Battery modules slide into a cabinet and plug into sockets that float 2.8 mm each way, sideways and up or down, on its back plane. This part is the spring contact inside a socket, one per pole; 72,000 a year. It grips the module's blade with about 6 N and passes up to 31 A to a wire.

Datum: the stop face in the moulded housing, on the blade's centre line.
- Blade: 0.8 thick, 10 wide. It comes through a slot 2.2 wide in the housing's front wall, whose inside is 38 in front of the datum, and ends 25.5 in front.
- Cavity: 5.7 wide at the stop, narrowing forward to 4.9 at the front wall.
- Seat behind the stop: also 5.7 wide, from 6.25 on one side of the centre line to 12.85 on the other. On that far side a catch edge faces forward, 14 behind the stop.
- The housing ends 16 behind the stop. The wire's push-on terminal, for a 6.3 × 0.8 tab, is fitted from there.

The contact is pushed in from behind and must lock itself.

The blade needs a lasting squeeze from both sides, so the contact is a U of 0.8 mm phosphor bronze, which springs well and conducts well enough. Its jaws meet 34.5 mm in front of the stop, and the blade slides 9 mm past that point.

A jaw this long gives about 3.2 N/mm. The blade opens each by only 0.4 mm, worth 1.3 N, so both are bent on past shut and press on each other when empty. Jaws that cross can't be drawn as one solid, so the program shows them straight and 0.14 mm apart; formed to that shape they would grip with only 0.33 × 3.2 = 1.1 N. The forming tools therefore set the preload: while the U is still open, they bend each jaw's root by 5.8°, not the 3.2° drawn, so that alone it would stand about (6 − 1.3) / 3.2 = 1.5 mm past the centre line. Closing the U then presses the jaws together. The angle is trimmed on the first parts until they grip with 6 N. At 6 N the jaw's root sees 6 × 34.5 / 1.07 = 194 MPa. The tips flare to a mouth of 2.3 mm, wider than the housing's slot, so a blade can't miss. A mouth of 2.6 mm would be too much: with a blade in and the full preload, the tips would span about 4.97 mm outside, where the cavity is 4.92 mm wide, wedge against the plastic and spoil the grip. Each tip stands 0.15 mm further in than that, which leaves 0.13 mm beside it.

One side wall widens into the 6.3 mm tab, which stands 11 mm out of the housing. The tab's front edge meets the stop; a sprung lance cut from its outer edge, with a 0.9 mm barb, springs out in front of the catch edge.

At this volume it is blanked in a die and formed on a multi-slide, then tinned.

CAD program (CadQuery, mm):

```python
"""Receptacle contact. Two jaws for a 0.8 blade, drawn almost shut and without their preload, and a 6.3 x 0.8 tab for the wire.
The origin is on the blade's centre line, 4 behind the housing's stop face; y points to the rear, z toward the tab."""

import cadquery as cq

TAB_W = 6.3
STRAP_T = 0.8
STRAP_W = 10
NOSE_L = 46
CONTACT_W, CONTACT_WEB, CONTACT_ROOT, CONTACT_NIP, CONTACT_TAB_Z, CONTACT_TAB_END = 5.6, 7.5, -4, 7.5 - NOSE_L, 6.5, 23
CONTACT_EDGE, CONTACT_HEEL, CONTACT_CATCH, CONTACT_BARB = CONTACT_TAB_Z + TAB_W, 6.2, 10, 0.9  # a sprung lance on the tab's outer edge locks the contact in


def across(x):
    """Workplane in y, z; extrudes to the right."""
    return cq.Workplane("YZ", origin=(x, 0, 0))


def span(plane, u0, u1, v0, v1):
    """A rectangle by its limits."""
    return plane.center((u0 + u1) / 2, (v0 + v1) / 2).rect(abs(u1 - u0), abs(v1 - v0))


def folded(corners, t, radius):
    """Section of sheet t thick, left of the line through the corners, with the inside radius given."""
    points = [cq.Vector(*corner) for corner in corners]
    ways = [(b - a).normalized() for a, b in zip(points, points[1:])]
    lefts = [cq.Vector(-way.y, way.x) for way in ways]
    bends = []
    for corner, a, b in zip(points[1:], lefts, lefts[1:]):
        r = radius + t if a.cross(b).z > 0 else -radius  # positive when the centre is on the left
        middle = (a + b).normalized()
        bends.append((corner + middle * (r / middle.dot(a)), r, (a, middle, b)))

    def arc(bend, offset):
        centre, r, normals = bend
        return [(centre + n * (offset - r)).toTuple()[:2] for n in normals]

    section = cq.Workplane("XY").moveTo(*corners[0])
    for bend in bends:
        start, middle, end = arc(bend, 0)
        section = section.lineTo(*start).threePointArc(middle, end)
    section = section.lineTo(*corners[-1]).lineTo(*(points[-1] + lefts[-1] * t).toTuple()[:2])
    for bend in reversed(bends):
        end, middle, start = arc(bend, t)
        section = section.lineTo(*start).threePointArc(middle, end)
    return section.lineTo(*(points[0] + lefts[0] * t).toTuple()[:2]).close()


half, nip = CONTACT_W / 2, 0.05 + STRAP_T
tip = CONTACT_NIP - 2.5
# the tools bend each jaw's root by 5.8 degrees, not the 3.2 drawn: alone it would stand 1.5 past the centre line, which gives the preload
# the tips flare by 1.05, so that they clear the housing by 0.13 with a blade in
jaw = [(nip + 1.05, tip), (nip, CONTACT_NIP), (half, CONTACT_ROOT), (half, CONTACT_WEB)]
contact = folded([*jaw, *[(-x, y) for x, y in reversed(jaw)]], STRAP_T, 2 * STRAP_T).extrude(STRAP_W / 2, both=True)

# the jaws narrow toward their tips
outline = (
    cq.Workplane("YZ")
    .polyline([
        (tip - 1, 1 - STRAP_W / 2), (CONTACT_ROOT + 1, -STRAP_W / 2), (CONTACT_WEB, -STRAP_W / 2), (CONTACT_WEB, STRAP_W / 2),
        (CONTACT_ROOT + 1, STRAP_W / 2), (tip - 1, STRAP_W / 2 - 1),
    ])
    .close()
    .extrude(CONTACT_W, both=True)
)
contact = contact.intersect(outline)

heel = span(across(half), CONTACT_ROOT + 1, CONTACT_WEB - 3.5, -CONTACT_HEEL, CONTACT_TAB_Z).extrude(-STRAP_T)
tab = (
    across(half)
    .polyline([
        (CONTACT_ROOT, CONTACT_TAB_Z), (CONTACT_TAB_END - 1, CONTACT_TAB_Z), (CONTACT_TAB_END, CONTACT_TAB_Z + 1), (CONTACT_TAB_END, CONTACT_EDGE - 1),
        (CONTACT_TAB_END - 1, CONTACT_EDGE), (CONTACT_CATCH, CONTACT_EDGE), (CONTACT_CATCH, CONTACT_EDGE + CONTACT_BARB), (CONTACT_CATCH - 2, CONTACT_EDGE),
        (CONTACT_ROOT, CONTACT_EDGE),
    ])
    .close()
    .extrude(-STRAP_T)
)
slit = CONTACT_EDGE - STRAP_T
tab = tab.cut(span(across(half), CONTACT_ROOT + 1, CONTACT_CATCH, slit - 1, slit).extrude(-STRAP_T))
tab = tab.cut(span(across(half), CONTACT_CATCH, CONTACT_CATCH + 1, slit - 1, CONTACT_EDGE).extrude(-STRAP_T))

result = contact.union(heel.union(tab))
```
